Current for a toy's 9 V motor, 0.7 A when stalled, has to pass from a plug's stud to the motor's terminal, and the plug comes and goes by hand. With the datum at the plug's middle on the underside of the motor case, the stud is centred at (4, -4), is 4.8 mm wide and 1.7 mm high, and carries a metal tab on its flank at y = -6.4; a like stud stands at (-4, -4); the terminal, 2.4 mm long and 2 mm high, has its outer face at y = -10.6 and its centre at x = 0, z = 10.5. The case's floor offers a seat at z = 2.6 with pegs, 1.2 mm thick once staked, at (-1.5, -8.15) and (1.6, -8.15) and an opening from x = -3.7 to 4.7 and y = -7.2 to -5.8; about 1 N should press on the stud, in damp rooms too, and 200,000 are needed a year.

One strip does three jobs: spring, anchor and solder tag. I take 0.2 mm phosphor bronze, blanked and formed on a multi-slide, with nickel plating against damp.

The spring arm hangs through the floor and is 1.9 mm high at its root. Its foot is formed 0.3 mm into the stud's place, so the stud pushes it aside. At 1 N and 3.35 mm from the root, bending is 3.35 / (1.9 x 0.2² / 6) = 264 MPa, which spring-hard bronze bears. Were the root rigid, 0.3 mm would take about 3 N, so force and stress must be measured. The foot's tip flares by 40° to let the stud in.

The flange lies in the seat with two holes for the pegs. Staked there, it takes the spring's load before it reaches the solder.

A tag 1.2 mm wide rises from the flange and ends 0.05 mm beside the terminal.

CAD program (build123d, mm):

```python
"""Motor contact. Drawn free, so that its foot stands into the stud that it presses. The staked flange takes the spring's load, not the solder."""

from build123d import *

PITCH = 8
STUD_D = 4.8
SLIP_GAP = 0.05  # on each face of a cross hole or other slip fit
MOTOR_AXIS_Z = 10.5  # also the seam of the case
CAN_TAB = (2.4, 0.4, 2)  # a terminal on each side of the brush cap
CAN_TAB_Y = 10.6  # its outer face
STRIP_T = 0.2
STRIP_BEND_R = 0.4
STRIP_BACK_Y = (PITCH + STUD_D) / 2  # a tab's face is flush with its stud
SPRUNG = 0.3  # a foot is pushed aside so far by its stud, and should press with about 1 N
FOOT_X = (2.7, 4.6)
FOOT_FLARE = 40  # its tip stands 0.4 outside the stud's top edge and 0.1 outside the tab
FOOT_L = 0.4
ARM_Z = (1.9, 3.8)  # the first is the lower edge of the root's end, over a stud; the second isn't used here
MOTOR_ARM_Z = (0.2, 2.1)
MOTOR_KNEE_Z = 0.95
MOTOR_ROOT_X = (-3.6, -2.5, 0.3)  # its end above the stud at (-4, -4), its end beside that stud, start of the arm
FLANGE_Z = 2.6  # the flange of a motor's contact lies in a seat in the case's floor, staked on two pegs
FLANGE = (2.6, 7, 8.6, 9.3)  # its end in x; in y its inner edge, and its outer edge at both ends and beside the pegs
STAKES = ((-1.5, -8.15), (1.6, -8.15))
STAKE_D = 1.2
TAG_W = 1.2  # rises from the flange to the can's terminal, and is soldered to it
TAG_Y = CAN_TAB_Y + SLIP_GAP
TAG_TOP = MOTOR_AXIS_Z + CAN_TAB[2] / 2


def blank(corners):
    """A flat stretch of a contact: corners (x, y), or (x, y, radius)."""
    with BuildSketch() as flat:
        Polygon(*[corner[:2] for corner in corners], align=None)
        for x, y, *radius in corners:
            if radius:
                fillet(flat.vertices().sort_by_distance((x, y, 0))[0], *radius)
    return flat.sketch


def formed(across, start, heading, *moves):
    """A bent stretch of a contact between two values of x. From start (y, z) its middle runs straight and bends in turn: mm, degrees, mm and so on."""
    with BuildPart() as stretch:
        with BuildSketch(Plane.YZ.offset(across[0])):
            with BuildLine():
                at, way = Vector(start), Vector(heading)
                for k, move in enumerate(moves):
                    edge = JernArc(at, way, STRIP_BEND_R + STRIP_T / 2, move) if k % 2 else Line(at, at + way * move)
                    at, way = edge @ 1, edge % 1
            trace(line_width=STRIP_T)
        extrude(amount=across[1] - across[0], dir=(1, 0, 0))
    return stretch.part


def flange_outline(root, tag):
    """The flange of a motor's contact in plan, between its two bends."""
    start, _, arm = MOTOR_ROOT_X
    end, inner, narrow, wide = FLANGE
    half = TAG_W / 2
    return [(start, -root), (start, -narrow), (STAKES[0][0] - STAKE_D / 2, -wide), (-half, -wide), (-half, -tag), (half, -tag), (half, -wide),
            (STAKES[1][0] + STAKE_D / 4, -wide), (end, -narrow), (end, -inner), (arm, -inner), (arm, -root)]


def motor_arm_outline(top):
    """Root and spring arm of a motor's contact, up to the flange's bend: corners (x, z)."""
    start, beside, arm = MOTOR_ROOT_X
    low, high = MOTOR_ARM_Z
    knee = MOTOR_KNEE_Z + STRIP_T
    return [(start, top), (start, ARM_Z[0]), (beside, ARM_Z[0]), (beside, low), (arm, low), (FOOT_X[0], knee), (FOOT_X[1], knee), (FOOT_X[1], high), (arm, high), (arm, top)]


middle, bend = STRIP_BACK_Y - SPRUNG + STRIP_T / 2, STRIP_BEND_R + STRIP_T / 2
level = FLANGE_Z + STRIP_T / 2
tag = TAG_Y + STRIP_T / 2 - bend - STRIP_T
with BuildPart() as piece:
    extrude(Plane.XZ.offset(middle) * blank(motor_arm_outline(level - bend - STRIP_T / 4)), STRIP_T / 2, both=True)
    add(formed(FOOT_X, (-middle, MOTOR_KNEE_Z + STRIP_T), (0, -1), STRIP_T, -FOOT_FLARE, FOOT_L))
    add(formed(MOTOR_ROOT_X[::2], (-middle, level - bend - STRIP_T / 4), (0, 1), STRIP_T / 4, 90))
    extrude(Plane.XY.offset(level) * blank(flange_outline(middle + bend, tag)), STRIP_T / 2, both=True)
    add(formed((-TAG_W / 2, TAG_W / 2), (-tag, level), (-1, 0), STRIP_T, -90, TAG_TOP - level - bend))
    with Locations(*STAKES):
        Hole(STAKE_D / 2)

result = piece.part
```
